Inside a toy-sized gearbox, an 8-tooth pinion drives this piece at a 31:8 reduction, and it drives a 30-tooth output gear at 30:8; both mates are module 0.5, 20 degrees. It turns on a fixed 1.5 mm steel pin between two bosses 8.2 mm apart. From the lower boss's face, the driving pinion's teeth span 0.15 to 3.35 mm, on an axis 9.75 mm away. The output gear's teeth span 4.95 to 7.75 mm, on an axis 9.5 mm away; its 4.8 mm hub starts at 3.15, and its 2 mm shaft passes the full height. The case leaves a radius of 8.3 mm round the pin. It runs greased at about 850 rpm and sees up to 21 mN m when the motor stalls. Yearly need: 100,000.

The two ratios fix a 31-tooth wheel and an 8-tooth pinion, and I mould them as one piece in acetal, which runs on a steel pin with little grease. The bore is 1.6 mm, 0.1 over the pin.

Height is the tight part. The wheel is 2.2 mm wide and ends 2.75 mm above the lower boss, so it passes 0.4 mm under the output gear's hub. Its tip radius is 8.1 mm, which clears the output shaft by 9.5 - 8.1 - 1 = 0.4 mm and the case by 0.2.

The pinion runs on to 8.05 mm, past the whole face of the output gear. Its profile is shifted outward to strengthen the roots, and the wheel's inward to match its own mate. At stall the pinion's teeth carry 21 / 2 = 10.5 N over 2.8 mm of face.

A short 4.4 mm hub takes the thrust below, so the wheel's flat face does not rub. End play is 0.3 mm in all.

The part in FreeCAD (millimetres):

```python
"""Middle gear. It turns about z, pinion up; z = 0 lies 7.15 mm above the lower boss's face."""

import math
import FreeCAD as App
import Part
from FreeCAD import Vector

MODULE, PRESSURE, SHIFT, BACKLASH = 0.5, 20, 0.3, 0.1
PINION_TEETH = 8
MIDDLE_TEETH = 31
MIDDLE_Z, MIDDLE_PINION_Z, GEAR_END_Z = (-6.6, -4.4), 0.9, -7
GEAR_HUB_D = 3.4
GEAR_BORE = 1.6


def rod(x, y, foot, top, d):
    """A plain cylinder: a pin or a short seat."""
    return Part.makeCylinder(d / 2, abs(top - foot), Vector(x, y, min(foot, top)))


def turned(points):
    """Revolves an outline of (radius, z) points about z."""
    outline = Part.makePolygon([Vector(r, 0, z) for r, z in points + points[:1]])
    return Part.Face(outline).revolve(Vector(0, 0, 0), Vector(0, 0, 1), 360)


def teeth(count, tip=None):
    """Involute outline with a tooth on +x. Pinions are shifted out; wheels are shifted in and give the backlash."""
    shift, thinned, dedendum = (SHIFT, 0, 1.15) if count == PINION_TEETH else (-SHIFT, BACKLASH, 1.25)
    pitch, pressure = MODULE * count / 2, math.radians(PRESSURE)
    base, root = pitch * math.cos(pressure), pitch - MODULE * (dedendum - shift)
    tip = tip or pitch + MODULE * (1 + shift)

    def point(r, tooth, hand):
        roll = math.acos(min(1, base / r))
        half = (MODULE * (math.pi / 2 + 2 * shift * math.tan(pressure)) - thinned) / (2 * pitch) + math.tan(pressure) - pressure - math.tan(roll) + roll
        angle = 2 * math.pi * tooth / count + hand * half
        return Vector(r * math.cos(angle), r * math.sin(angle), 0)

    radii = (base, base + 0.4 * (tip - base), tip)
    edges = []
    for k in range(count):
        edges.append(Part.Arc(*[point(r, k, -1) for r in radii]).toShape())
        edges.append(Part.makeLine(point(tip, k, -1), point(tip, k, 1)))
        edges.append(Part.Arc(*[point(r, k, 1) for r in reversed(radii)]).toShape())
        edges += Part.makePolygon([point(base, k, 1), point(root, k, 1), point(root, k + 1, -1), point(base, k + 1, -1)]).Edges
    return Part.Face(Part.Wire(edges))


def toothed(count, foot, top, tip=None):
    return teeth(count, tip).translated(Vector(0, 0, foot)).extrude(Vector(0, 0, top - foot))


def bored(foot, top, d):
    """A through bore with a lead-in at both ends."""
    return turned([(0, foot), (d / 2 + 0.15, foot), (d / 2, foot + 0.3), (d / 2, top - 0.3), (d / 2 + 0.15, top), (0, top)])


gear = toothed(MIDDLE_TEETH, *MIDDLE_Z)
gear = gear.fuse(toothed(PINION_TEETH, MIDDLE_Z[1], MIDDLE_PINION_Z))
gear = gear.fuse(rod(0, 0, GEAR_END_Z, MIDDLE_Z[0], GEAR_HUB_D + 1)).removeSplitter()
gear = gear.cut(bored(GEAR_END_Z, MIDDLE_PINION_Z, GEAR_BORE))

result = gear
Part.show(result)
```
